A folding propeller has to be clamped to a plain 5 mm motor shaft with no flat or key, and to come off again with a spanner. Design the piece that grips the shaft.

Measure forward from the rear face of the spinner plate. The shaft's end reaches 10 mm. The plate's bore narrows from 9.1 mm diameter at 3 mm to 8.1 mm at 6.6 mm, a taper of 8° a side, and then runs straight. Behind the taper is a recess 26 mm wide. The blade yoke, also bored 8.1 mm, ends at 15 mm. A standard M8 × 1 nut, 6.8 mm high, bears on it there.

The spinner cap's rim seats on the plate at 7 mm, and its floor is at 25 mm. Its M3 screw comes from the front on the same axis, and the screw's tip reaches back to 20.4 mm.

Peak torque is 0.3 N m, at up to 11,000 rpm. Annual quantity: 100.

With no key, friction must carry 0.3 N m on a 2.5 mm radius. At a coefficient of 0.15 that takes 800 N of squeeze. An 8° cone multiplies the nut's pull about 3.4 times, so 1 kN on the nut gives some 3.4 kN and 1.3 N m, less what it takes to close the jaws. At that friction the cone sticks when the nut is loosened, since the tangent of 8° is only 0.14. With the nut backed off a turn, a forward pull of some 30 N on the plate frees it.

I turn it from 7075-T6 bar, strong enough for a fine thread and springy enough for jaws. It is 23.5 mm long, from 1 mm to 24.5 mm on the datum. The cone starts at 9.7 mm diameter and runs into an 8 mm shank.

The bore is 5 mm H7 and 9.5 mm deep, half a millimetre deeper than the shaft goes. If it were only 0.02 mm smaller, the collet would have to be forced onto the shaft, and the jaws would have nothing to close. The bore is finished to size before the slit is cut. One slit, 0.6 mm wide and 9 mm deep, makes two jaws. Ahead of them the core is solid, and a relief 6.7 mm in diameter and 2 mm long gives the M8 × 1 thread its run-out. The front end is drilled 8 mm and tapped M3 for 6 mm, to take the spinner's screw. This end stops 0.5 mm short of the cap's floor, because closing the jaws by 0.02 mm draws it 0.07 mm forward. A collet that reached the floor would then lift the cap's rim off the plate. The screw has 4.1 mm of thread.

The part in CadQuery (millimetres):

```python
"""Collet. Its rear face is on z = 0, 1 mm ahead of the brief's datum, and z runs forward."""

import math
import cadquery as cq

SHAFT_D = 5
PLATE_Y = 38
PLATE_T = 8
COLLET_Y, COLLET_L, COLLET_D, COLLET_CONE, COLLET_BORE, COLLET_SLIT = 37, 23.5, 8, 8, 9.5, (0.6, 9)   # the length leaves 0.5 mm to the cap's floor

CONE_SLOPE = math.tan(math.radians(COLLET_CONE))
CONE_END = PLATE_T - 1                           # where the cone meets the shank, above the plate's rear face
COLLET_SHANK = CONE_END - (PLATE_Y - COLLET_Y)
COLLET_RELIEF = (11.4, 13.4, 6.7)                # from, to, diameter
COLLET_TAP = (8, 6)                              # drilled and tapped depths for the spinner's screw

r, (low, high, neck) = COLLET_D / 2, COLLET_RELIEF
result = (
    cq.Workplane("XZ")
    .polyline([(0, 0), (r + COLLET_SHANK * CONE_SLOPE, 0), (r, COLLET_SHANK), (r, low), (neck / 2, low), (neck / 2, high),
               (r, high), (r, COLLET_L - 0.7), (r - 0.7, COLLET_L), (0, COLLET_L)])
    .close()
    .revolve(360, (0, 0), (0, 1))
    .faces("<Z").workplane().hole(SHAFT_D, COLLET_BORE)                   # H7, finished before the slit is cut
    .faces(">Z").workplane().cboreHole(2.5, 3, COLLET_TAP[1], COLLET_TAP[0])
    .cut(cq.Workplane("XY").box(16, COLLET_SLIT[0], COLLET_SLIT[1], centered=(True, True, False)))
)
```
